- Centres the rotor and propeller of a drone motor at up to 3,100 rpm.
- Heights are from the lower bearing's bottom face.
- Bearings, bore 15: from 0 to 7 and from 11.9 to 18.9; inner rings are bonded on.
- A spring washer, 0.9 mm high, presses on the upper inner ring from above.
- Rotor hub: bore 12, from 21.9 to 28.9.
- Propeller: bore 10, from 28.9 to 38.9. Its four M3 screws, on a 23 mm circle, end at 21.9.
- Below the lower bearing: a 0.5 mm shim and a DIN 471 ring, 15 x 1.
- A fixed controller lies 3.8 mm below the datum.
- Load: 66 N upward. Torque goes from rotor to propeller without the shaft.
- Wet, outdoors; 600 a year.

It lives in rain and needs accurate journals, so I turn it from 303 stainless, which cuts freely, and grind it.

The journal is 14.98 mm, leaving a film for the bonded rings. A groove of 14.3 mm under the lower bearing takes the retaining ring that passes on the thrust. Above the upper bearing a collar loads the spring washer and seats the rotor. It is 19 mm across; the screws' inner edges stand at radius 10, so it clears them by 0.5 mm.

The hub's seat has 0.04 mm of press, because thrust pulls the rotor away from the collar. A 9.94 mm pilot reaches 6 mm into the propeller.

With no torque to carry, the shaft can be hollow. A 12 mm bore through the journals removes 64 percent of their mass and 41 percent of their bending stiffness. It narrows to 8 mm under the smaller seats.

The model, in build123d:

```python
"""Motor shaft. Hollow. The lower bearing's bottom face, the brief's datum, is at z = 15.1."""

import math
from build123d import *

PLATE_Z = 12.5
PLATE_T = 2.5
BASE_Z = PLATE_Z + PLATE_T
JOURNAL_D = 14.98
WAVE_H = 0.9
BEARING_TOP = 34
BELL_ROOF = 37
BELL_TOP = 44
SHAFT_FROM, SHAFT_TO, SHAFT_COLLAR_D, SHAFT_SEAT_D, SHAFT_BORE = 12.2, 50, 19, 12, 8  # the collar stays inside the tips of the propeller's screws
SHAFT_HOLLOW, SHAFT_HOLLOW_TO, PRESS = 12, 33, 0.04
SHIM_T, CLIP_GROOVE_D, CLIP_GROOVE_W = 0.5, 14.3, 1.1  # DIN 471, 15 x 1
PROP_BORE = 10


def turned(*outline):
    """The solid of revolution about z of a closed outline of (radius, z); a third number rounds that corner."""
    with BuildPart() as part:
        with BuildSketch(Plane.XZ) as section:
            Polygon(*[corner[:2] for corner in outline], align=None)
            for r, z, radius in (corner for corner in outline if len(corner) > 2):
                fillet(section.vertices().sort_by_distance((r, z))[0], radius)
        revolve(axis=Axis.Z)
    return part.part


BEARING_FOOT = BASE_Z + 0.1
CLIP_Z = BEARING_FOOT - SHIM_T - 1
HOLLOW_TIP = (SHAFT_HOLLOW - SHAFT_BORE) / 2 / math.tan(math.radians(59))

journal, seat, pilot, collar, groove = JOURNAL_D / 2, (SHAFT_SEAT_D + PRESS) / 2, PROP_BORE / 2 - 0.03, SHAFT_COLLAR_D / 2, CLIP_GROOVE_D / 2
with BuildPart() as shaft:
    add(turned((SHAFT_HOLLOW / 2, SHAFT_FROM), (journal - 0.3, SHAFT_FROM), (journal, SHAFT_FROM + 0.3), (journal, CLIP_Z), (groove, CLIP_Z), (groove, CLIP_Z + CLIP_GROOVE_W), (journal, CLIP_Z + CLIP_GROOVE_W), (journal, BEARING_TOP + WAVE_H),
               (collar, BEARING_TOP + WAVE_H), (collar, BELL_ROOF), (seat, BELL_ROOF), (seat, BELL_TOP - 0.7), (seat - 0.4, BELL_TOP - 0.3), (pilot, BELL_TOP - 0.3), (pilot, SHAFT_TO - 0.5), (pilot - 0.5, SHAFT_TO),
               (SHAFT_BORE / 2, SHAFT_TO), (SHAFT_BORE / 2, SHAFT_HOLLOW_TO + HOLLOW_TIP), (SHAFT_HOLLOW / 2, SHAFT_HOLLOW_TO)))

result = shaft.part
```
